This piece closes the lower end of an electromagnetic striker, guides its marking pin and is the pole that the core is drawn to.

Heights from the striker's flange, up positive, on one axis:
- Body: Ø38 outside, mouth at −59.7, flared to Ø36.7 over its first 1 mm to ease the O-ring in; a plain Ø36 seat, then an M36 × 1 thread above −56.7.
- Coil: lower end at −52.5, bore Ø18.5.
- Core: Ø15.9; its stroke must end at −46.7.
- Pin: Ø3.98, tip at −87.7 at rest; at least 10 mm of it must stay bare.
- Return spring: Ø5.6 outside, round the pin, lower end at −60.
- O-ring 33 × 1.5 in the plain seat, to keep the thread from shaking loose.

Over 20 strokes a second. If no work lies below, the core's 60 mJ lands here. It must come off from below with a socket. 20 a year.

A pole must be magnetic, while the pin's bore and the struck face must be hard. Case-hardening steel gives both. It is turned and threaded, its hexagon milled, then hardened, and the bore ground.

The pole is Ø18.2, 0.15 mm clear of the coil all round, and rises to −46.7, where the core stops. The pin runs in a Ø4.03 bore, 16.7 mm long, about four diameters. Above −60 the bore widens to 6.2 and houses the spring.

Below the body a cone narrows to Ø6 at −76.7, which leaves 11 mm of pin bare. At its root a hexagon, 17 across flats and 5 high, takes the socket.

A 1 mm rim seats on the body's mouth. Above it the O-ring lies in a Ø33.6 groove: 1.2 mm of room for a 1.5 mm cord, so it grips. A 1 mm land, Ø35.8, keeps the ring away from the mouth's edge.

CAD program (CadQuery, mm):

```python
"""Guide."""

import math
import cadquery as cq

STROKE = 9
STRIKER_D = 38
SUPPORT_L = 8.5
STRIKER_L = 60.7
BODY_ROOF = 4
BODY_THREAD = 36
COIL_L = 40
CORE_RECESS = (8, 10)
POLE_D, GUIDE_RIM, CONE, SPRING_BORE, SPRING_SEAT, SEAL_GROOVE = 18.2, 1, (16, 6, 16), 6.2, -60, (33.6, 2)
SEAL_LEAD_IN = 1
SEAL_LAND = 35.8
MOUTH_Z = GUIDE_RIM - STRIKER_L
SEAL_Z = (MOUTH_Z + SEAL_LEAD_IN, MOUTH_Z + SEAL_LEAD_IN + SEAL_GROOVE[1])
GUIDE_FLATS, GUIDE_FLATS_H = 17, 5  # a deep socket reaches them from below, over pin and cone
STYLUS_D = 4
STYLUS_L = 60
STYLUS_OUT = 11
STYLUS_TOP = STYLUS_L - STRIKER_L - CONE[2] - STYLUS_OUT
CORE_Z0 = STYLUS_TOP - CORE_RECESS[1]
COIL_Z1 = -SUPPORT_L - BODY_ROOF
COIL_Z0 = COIL_Z1 - COIL_L


def guide_section():
    """From the nose up to the pole's face."""
    pole, collar = CORE_Z0 - STROKE, -STRIKER_L - GUIDE_FLATS_H
    waist, corners = (CONE[0] - (CONE[0] - CONE[1]) * GUIDE_FLATS_H / CONE[2]) / 2, GUIDE_FLATS / 2 + 1
    return [(CONE[1] / 2, -STRIKER_L - CONE[2]), (waist, collar), (corners, collar), (corners, -STRIKER_L), (STRIKER_D / 2, -STRIKER_L), (STRIKER_D / 2, MOUTH_Z),
            (SEAL_LAND / 2, MOUTH_Z), (SEAL_LAND / 2, SEAL_Z[0]), (SEAL_GROOVE[0] / 2, SEAL_Z[0]), (SEAL_GROOVE[0] / 2, SEAL_Z[1]), (BODY_THREAD / 2, SEAL_Z[1]),
            (BODY_THREAD / 2, COIL_Z0 - 0.6), (BODY_THREAD / 2 - 0.6, COIL_Z0), (POLE_D / 2, COIL_Z0), (POLE_D / 2, pole - 0.4), (POLE_D / 2 - 0.4, pole)]


section = guide_section()
flats = (
    cq.Workplane("XY")
    .workplane(offset=-STRIKER_L)
    .circle(STRIKER_D / 2)
    .polygon(6, GUIDE_FLATS / math.cos(math.pi / 6))
    .extrude(-GUIDE_FLATS_H)
)
guide = (
    cq.Workplane("XZ")
    .polyline([(0, section[0][1]), *section, (0, section[-1][1])])
    .close()
    .revolve(360, (0, 0), (0, 1))
    .cut(flats)
    .faces(">Z")
    .workplane(origin=(0, 0, 0))
    .cboreHole(STYLUS_D + 0.03, SPRING_BORE, section[-1][1] - SPRING_SEAT)
)

result = guide
```
